Two equal plates, 66.8 mm apart, carry the rollers inside each rubber track of a robot. Design the plate. x runs from the track's middle, z from the ground.

- Hull: M16 screws at (±312, 217) and (0, 217). The inner plate is held at all three, the outer one at the outer two; a key must pass through it at the third.
- Road roller beams: M8 at (±62.5, 168) and (±187.5, 168). Their rollers turn at x 0, ±125 and ±250.
- Brackets of the upper rollers: M8 at (±105, 238) and (±165, 238).
- End roller axles: M8 at (±352, 96). These rollers have a radius of 38, and the plate stays inside it.
- Bracing posts: M6 at (±274, 222), (±342, 188) and (±352, 168).
- A cover panel on the outer plate: M6 at (±237, 221), no access from behind.
- Load: 5 kN at any roller, shared by the pair.
- Drive sprockets turn beyond x ±400.
- Stones, mud, water. 240 a year.

Stones would soon chip a coating here, so the plate is 304 stainless, 3.42 mm thick, laser cut and passivated. It stays flat. The posts between the two plates give the sideways stiffness.

The body is a band 110 mm high between the hull screws, with arms that reach down to the end rollers. An arm ends in a 15 mm radius, well inside the roller's 38. Four windows take out weight where no screw sits.

The outer plate is the worse case, held only at x ±312. With 2.5 kN at the last road roller, x 250, the near support takes 2.25 kN. If the 37 mm strip above the 100 mm window carried all that shear, it would bend with 2,250 × 50 / 780 = 144 MPa, and the plate's own bending adds about 43. That stays below the steel's yield of about 205 MPa.

The panel's holes are 8.7 mm, for M6 clinch nuts of the hardened kind made for stainless sheet, and all others are plain clearance holes.

The model, in OpenSCAD:

```openscad
// Track frame. It lies flat here: y is the height above the ground, the brief's z.

$fn = 96;

CLEARANCE_6 = 6.6;
CLEARANCE_8 = 9;
CLEARANCE_16 = 17.5;
SIDES = [-1, 1];

// The points and their images across the y axis.
function mirrored(points) =
    [for (p = points) for (s = p.x == 0 ? [1] : SIDES) [s * p.x, p.y]];

CLINCH_D = 8.7;
END_ROLLER = [352, 96];
CARRIER = [135, 340];
FRAME_T = 3.42;
MOUNT = [312, 217];
MOUNTS = mirrored([MOUNT, [0, MOUNT.y]]);
BEAM_POSTS = mirrored([[62.5, 168], [187.5, 168]]);
BRACKET_POSTS = mirrored([[30, -102]]);
CARRIER_POSTS = [for (c = mirrored([CARRIER])) for (p = BRACKET_POSTS) c + p];
FRAME_WINDOWS = [[[66, 206], [68, 40]], [[168, 203], [100, 44]]];  // middle and size
WINDOW_R = 10;
SIDE_SCREWS = mirrored([[237, 221]]);
LINK_POSTS = mirrored([[274, 222], [342, 188], [352, 168]]);  // they brace the frames' ends

module disc(x, y, r) {
    translate([x, y]) circle(r);
}

module plain_holes(points, d) {
    for (p = points)
        translate(p) circle(d = d);
}

module rounded_rectangle(size, r) {
    offset(r = r)
        square([size.x - 2 * r, size.y - 2 * r], center = true);
}

module outline() {
    translate([0, 207])
        square([2 * MOUNT.x - 60, 110], center = true);
    disc(0, 243, 34);
    for (side = SIDES) {
        x = side * MOUNT.x;
        z = MOUNT.y;
        hull() {
            disc(x, z, 44);
            disc(x + side * 38, z + 18, 12);
        }
        hull() {
            disc(x + side * 30, z - 14, 18);
            disc(side * END_ROLLER.x, END_ROLLER.y, 15);
        }
    }
}

module plate() {
    linear_extrude(height = FRAME_T)
        difference() {
            outline();
            for (window = FRAME_WINDOWS)
                for (middle = mirrored([window[0]]))
                    translate(middle)
                        rounded_rectangle(window[1], WINDOW_R);
            plain_holes(MOUNTS, CLEARANCE_16);
            plain_holes(concat(BEAM_POSTS, CARRIER_POSTS, mirrored([END_ROLLER])), CLEARANCE_8);
            plain_holes(LINK_POSTS, CLEARANCE_6);
            plain_holes(SIDE_SCREWS, CLINCH_D);
        }
}

plate();
```
